A rubber track is tightened by a jack screw that pushes a sliding rod along inside a fixed steel tube. Close the front end of that tube and give the screw something to work in.

The tube is 32 mm outside and 26 inside, with a square end; measure from that end face. The screw is M12 × 90, on the tube's axis. At full take-up the underside of its head is 24 mm outside the face, and a lock nut 10.8 mm high must still fit under it.

Inside, the rod has to come within 5 mm of the face when the track is slackened.

At the drive's peak torque the rod pushes back on the screw with 4.1 kN, which tries to drive your part out of the tube. It is exposed to mud and water. 600 a year.

All the load goes from a thread into the end of a tube, so a small round piece turned from S235 bar and welded on is enough.

The body is 30 mm in diameter and stands 7 mm outside the tube. With the 10.8 mm nut that makes 17.8 of the 24 mm under the screw's head. The 6.2 mm left is needed: the screw's thread may end up to three pitches, 5.3 mm, short of the head, and the nut can't run past its end. A 12 mm body would leave only 1.2 mm, and the nut would miss full take-up by up to 4.1 mm. Being 2 mm smaller than the tube, the body leaves a 1 mm ledge for the weld bead. Over a 94 mm run with a 0.7 mm throat, 4.1 kN gives 62 MPa.

A spigot 25.6 mm in diameter centres the piece in the 26 mm bore, so the screw lines up with the rod without a fixture. It is only 3 mm long, which keeps out of the rod's way.

The M12 thread runs right through, 10 mm in all. That is a little shorter than a standard nut, but 4.1 kN over half the area of a 12 mm cylinder that long is only 22 MPa, so the thread isn't the weak point. The part is turned and tapped in one setting.

The model, in CadQuery:

```python
"""Tension plug. Closes the tension tube, and takes the jack screw."""

import cadquery as cq

TENSION_D = 32
TENSION_WALL = 3
PLUG_L = 7  # short, as the lock nut can't use the last three pitches under the screw's head


def turned(profile):
    """Revolves a profile of (radius, z) about Z."""
    return cq.Workplane("XZ").polyline(profile).close().revolve(360, (0, 0, 0), (0, 1, 0))


r, spigot = TENSION_D / 2 - 1, TENSION_D / 2 - TENSION_WALL - 0.2
plug = turned([(6, -PLUG_L), (r - 1, -PLUG_L), (r, 1 - PLUG_L), (r, 0), (spigot, 0), (spigot, 2.5), (spigot - 0.5, 3), (6, 3)])

result = plug
```
